- Joins a servo motor to the reducer that turns a robot's tool, and closes the reducer's grease room. Datum: top face of the reducer's flange, z upward.
- Reducer: flange 222 mm across, sixteen M8 screws on a 206 mm circle; spigot 190 mm, 8 mm high, with a 3 mm O-ring in a groove round it from z = 2 to 6; above it a neck 166 mm across, up to z = 39.
- Housing above the flange: a 186 mm bore, entered from below. The same sixteen screws pass through into it.
- Motor: face at z = 70, spigot 110 mm, four M8 on a 145 mm circle. A 35 mm gear sleeve on its shaft runs through the middle; grease must not follow it into the motor.
- The tool's 130 kg and 1,400 N m peak torque pass through the flange joint.
- Grease is filled and vented from the motor's side, beside its 130 mm square flange.
- 300 a year.

Everything here is concentric, so it is turned from 6061 bar. Reducer, housing and motor are all centred by turned diameters. Aluminium keeps weight off the end of the arm.

A flange 226 mm across and 16 mm thick is clamped between reducer and housing, so the tool's load passes straight through it. Above it, a body 120 µm smaller than the 186 mm bore slips in from below with the drive already built on.

Inside, a 190 mm register takes the reducer's spigot, whose O-ring seals against it. A room 168 mm across, up to z = 44, clears the neck by 1 mm round and 5 mm above. The 26 mm floor over it holds a 52 mm seat for a lip seal on the gear's sleeve, then the motor's register. The motor's threads end inside this floor, so they can't leak. Two M10 ports, 76 mm either side of the axis and clear of the motor's flange, run through it for grease and vent.

The model, in build123d:

```python
"""Wrist motor mount."""

from collections import namedtuple
from math import acos, atan2, cos, degrees, dist, radians, sin
from build123d import *

LEAD = 1  # lead-in chamfers
PLAY = 0.04  # comes off spigots and journals
PITCH = {3: 0.5, 4: 0.7, 5: 0.8, 6: 1, 8: 1.25, 10: 1.5, 12: 1.75, 16: 2, 20: 2.5}
CLEAR = {3: 3.4, 4: 4.5, 5: 5.5, 6: 6.6, 8: 9, 10: 11, 12: 13.5, 16: 17.5, 20: 22}
Motor = namedtuple("Motor", "side spigot pcd screw shaft shaft_l flange stack brake encoder key tip")
SMALL_MOTOR = Motor(130, 110, 145, 8, 22, 57, 12, 125, 165, 200, (6, 6, 32), 6)
Reducer = namedtuple("Reducer", "od spigot carrier bore flange top pcd screw count")
WRIST_RV = Reducer(222, 190, 160, 42, (18, 33), 72, 206, 8, 16)
DRUM_BORE = 186
MOUNT_T, MOUNT_H = 16, 70  # the wrist motor's mount


def polar(r, angle, x=0, y=0):
    return x + r * cos(radians(angle)), y + r * sin(radians(angle))


def ring(pcd, count, first=0, x=0, y=0):
    return [polar(pcd / 2, first + 360 * k / count, x, y) for k in range(count)]


def belt(circles, inset=0.0):
    """The arcs (x, y, r, first angle, sweep) of a belt that runs anticlockwise round the circles."""
    ways = [degrees(atan2(b[1] - a[1], b[0] - a[0]) - acos(round((a[2] - b[2]) / dist(a[:2], b[:2]), 12))) for a, b in zip(circles, [*circles[1:], circles[0]])]
    return [(x, y, r - inset, come, (go - come) % 360 if r > inset else -((come - go) % 360)) for (x, y, r), come, go in zip(circles, [ways[-1], *ways], ways)]


def outline(circles, inset=0.0, plane=Plane.XY):
    """The face within such a belt."""
    if len(circles) == 1:
        return plane * Face(Wire.make_circle(circles[0][2] - inset, Plane((*circles[0][:2], 0))))
    arcs, edges = belt(circles, inset), []
    for (x, y, r, come, sweep), (u, v, s, go, _) in zip(arcs, [*arcs[1:], arcs[0]]):
        edges.append(Edge.make_three_point_arc(*[polar(r, come + sweep * k / 2, x, y) for k in range(3)]))
        if dist(polar(r, go, x, y), polar(s, go, u, v)) > 0.001:
            edges.append(Edge.make_line(polar(r, go, x, y), polar(s, go, u, v)))
    return plane * Face(Wire(edges))


Cut = namedtuple("Cut", "kind side level spots d depth cored turn", defaults=(0, 0))


def way(side):
    return Vector(*[(axis == side[1]) * (1 if side[0] == "+" else -1) for axis in "XYZ"])


def on(side, level, spots):
    """Places on a face, with z pointing out of it."""
    k = "XYZ".index(side[1])
    return [Plane((*spot[:k], level, *spot[k:]), x_dir=(0, 1, 0) if k == 0 else (1, 0, 0), z_dir=way(side)).location for spot in spots]


def mouths(cut):
    return [Rot(0, 0, cut.turn) * place for place in on(cut.side, cut.level, cut.spots)]


def tap_drill(cut):
    """Diameter and depth of a tapped hole's core."""
    return round(cut.d - PITCH[cut.d] + 0.01, 1), cut.depth + 3 * PITCH[cut.d]


def machine(cuts):
    """Cuts the features into the part that is being built."""
    tools = []
    for cut in cuts:
        r, deep = cut.d / 2, cut.depth
        if cut.kind == "slot":
            ends = [place.position for place in mouths(cut)]
            tools.append(Solid.extrude(outline([(end.X, end.Y, r) for end in ends], plane=Plane.XY.offset(cut.level)), -deep * way(cut.side)))
            continue
        if cut.kind == "face":
            flank = [(r, deep), (r, 0)]
        elif cut.kind in ("seat", "mouth"):
            flank = [(r + LEAD, 0), (r, -LEAD), (r, -deep)]
        elif cut.kind.endswith("tap"):
            core, drilled = tap_drill(cut)
            flank = [(r, 0), (r, -deep), (core / 2, -deep), (core / 2, -drilled)]
        else:
            flank = [(r, 0), (r, -deep)]
        inner = cut.cored if cut.kind == "groove" else 0
        tool = turned([(inner, flank[0][1]), *[(2 * x, z) for x, z in flank], (inner, flank[-1][1])])
        tools += [place * tool for place in mouths(cut)]
    add(tools, mode=Mode.SUBTRACT)


def turned(profile):
    """A body of revolution about Z from its (diameter, z) corners."""
    with BuildPart() as body:
        with BuildSketch(Plane.XZ):
            with BuildLine():
                Polyline([(d / 2, z) for d, z in profile], close=True)
            make_face()
        revolve(axis=Axis.Z)
    return body.part


def case_screws(rv, x=0, y=0):
    return ring(rv.pcd, rv.count, 0, x, y)


def motor_screws(motor, x=0, y=0):
    return ring(motor.pcd, 4, 45, x, y)


Round = namedtuple("Round", "outside inside thread groove", defaults=((), None, None))


def steps(z, *lands, lead=0.5):
    """Corners for lands (diameter, end) that start at z, with both ends chamfered: inward for a shaft, or outward, by a negative lead, for a bore."""
    points = []
    for d, end in lands:
        points, z = [*points, (d, z), (d, end)], end
    (d0, z0), (d1, z1) = points[0], points[-1]
    return [(d0 - 2 * lead, z0), (d0, z0 + abs(lead)), *points[1:-1], (d1, z1 - abs(lead)), (d1 - 2 * lead, z1)]


RELIEF = 3
MOUNT_PORTS = [(76, 0), (-76, 0)]
MOTOR_MOUNT = Round(steps(0, (WRIST_RV.od + 4, MOUNT_T), (DRUM_BORE - 3 * PLAY, MOUNT_H), lead=1),
                    steps(0, (WRIST_RV.spigot, 9), (168, 44), (42, MOUNT_H - 13), (52, MOUNT_H - 5), (SMALL_MOTOR.spigot, MOUNT_H), lead=-1))
MOTOR_MOUNT_CUTS = [Cut("jig", "-Z", 0, case_screws(WRIST_RV), CLEAR[8], MOUNT_T + 1), Cut("jig tap", "+Z", MOUNT_H, motor_screws(SMALL_MOTOR), 8, 16), Cut("jig tap", "+Z", MOUNT_H, MOUNT_PORTS, 10, 29)]
shape = MOTOR_MOUNT
cuts = MOTOR_MOUNT_CUTS

with BuildPart() as part:
    inside = shape.inside or [(0, shape.outside[0][1]), (0, shape.outside[-1][1])]
    add(turned([*shape.outside, *inside[::-1]]))
    if shape.thread:
        d, pitch, z = shape.thread
        add(turned([(d - 2 * pitch, z - RELIEF), (d + 1, z - RELIEF), (d + 1, z), (d - 2 * pitch, z)]), mode=Mode.SUBTRACT)
    if shape.groove:
        d, z, width = shape.groove
        add(turned([(d, z), (2 * d, z), (2 * d, z + width), (d, z + width)]), mode=Mode.SUBTRACT)
    if cuts:
        machine(cuts)

result = part.part
```
